- Job: closes a row of three spur gears on the side of a robot's wrist and keeps their oil in, in any position.
- Housing face: flat and egg-shaped, 250 mm long and 150 mm high. Datum: the rear gear's axis, x forward. The face runs from x = −98 to 152 mm.
- Opening in it: about 203 × 104 mm, from x = −62 to 141 mm.
- Eight M6 threads at x = −70, 0, 72 and 133 mm, with heights of ±36, ±64, ±55 and ±41 mm.
- Gears and shafts end level with the face or below it.
- An M16×1.5 oil plug, 10 mm long, must be reachable from outside and must not touch them.
- Dust, mist and knocks; no drive load. Low weight matters.
- 1,500 a year.

The outline follows the housing's egg shape. That is easy to cast and slow to mill from plate, so the cover is an aluminium gravity die casting, faced and drilled. Pressure die casting would leave pores in walls this thick, and facing would open them to the oil.

It is 20 mm high and hollowed 11 mm deep over the opening, which saves weight and leaves 9 mm of top. The hollow keeps to the opening's outline, so the whole housing face remains as a land for sealing compound. That land is about 23 mm wide above and below the rear gear, 20 mm at the front gear and 11 mm at the front tip.

Counterbores leave 8 mm of metal under each screw head. The sides slope inward toward the top, which gives draft and turns knocks aside.

The plug sits at x = −42 mm, on a seat 18 mm above the joint. Its end stays 8 mm above the joint, clear of the gears, and a boss inside gives its thread length.

The model, in CadQuery:

```python
"""Oval cover."""

import cadquery as cq

STOCK = 3
CLEAR = 6.6
COUNTERBORE = 11
PLUG, PLUG_LENGTH = 16, 10  # oil plugs DIN 908 M16x1.5

OVAL = [(-98, 0), (-72, 50), (0, 75), (75, 64), (136, 50), (152, 0)]
OVAL_ROOM = [(-62, 0), (-45, 36), (0, 52), (75, 44), (124, 33), (141, 0)]
OVAL_BOLTS = [(x, side * z) for x, z in ((-70, 36), (0, 64), (72, 55), (133, 41)) for side in (1, -1)]
OVAL_COVER_HEIGHT = 20
COVER_SEAT = 8
OVAL_COVER_PORT = (-42, 0, OVAL_COVER_HEIGHT - 2)


def oval(z, half, grow=0):
    """An egg-shaped wire through the points of its upper half, larger by grow all round."""
    middle, long, high = (half[0][0] + half[-1][0]) / 2, (half[-1][0] - half[0][0]) / 2, max(y for _, y in half)
    points = [(middle + (x - middle) * (1 + grow / long), y * (1 + grow / high)) for x, y in half]
    points += [(x, -y) for x, y in points[-2:0:-1]]
    return cq.Workplane("XY", origin=(0, 0, z)).spline(points, periodic=True, makeWire=True).val()


def oval_loft(half, sections):
    """A ruled solid through ovals given as (height, grow)."""
    return cq.Workplane(obj=cq.Solid.makeLoft([oval(z, half, grow) for z, grow in sections], True))


def oval_cover_casting():
    shell = oval_loft(OVAL, ((-STOCK, 0.3), (9, -0.5), (15, -4), (18.5, -10), (OVAL_COVER_HEIGHT, -20)))
    room = oval_loft(OVAL_ROOM, ((-STOCK - 1, 0), (11, -4)))
    boss = (
        cq.Workplane("XZ", origin=OVAL_COVER_PORT)
        .polyline([(0, -9.5), (13, -9.5), (15, -4), (0, -4)])
        .close()
        .revolve(360, (0, 0, 0), (0, 1, 0))
    )
    return shell.cut(room).union(boss)


# joint face
joint_face = cq.Workplane("XY", origin=(28, 0, -2)).box(270, 170, 4)

cover = (
    oval_cover_casting()
    .cut(joint_face)
    .faces(">Z")
    .workplane(origin=(0, 0, 0))
    # screws and counterbores
    .pushPoints(OVAL_BOLTS)
    .cboreHole(CLEAR, COUNTERBORE, OVAL_COVER_HEIGHT - COVER_SEAT)
    # oil port
    .pushPoints([OVAL_COVER_PORT[:2]])
    .cboreHole(PLUG, 24, 2, depth=2 + PLUG_LENGTH + 3)
)

result = cover
```
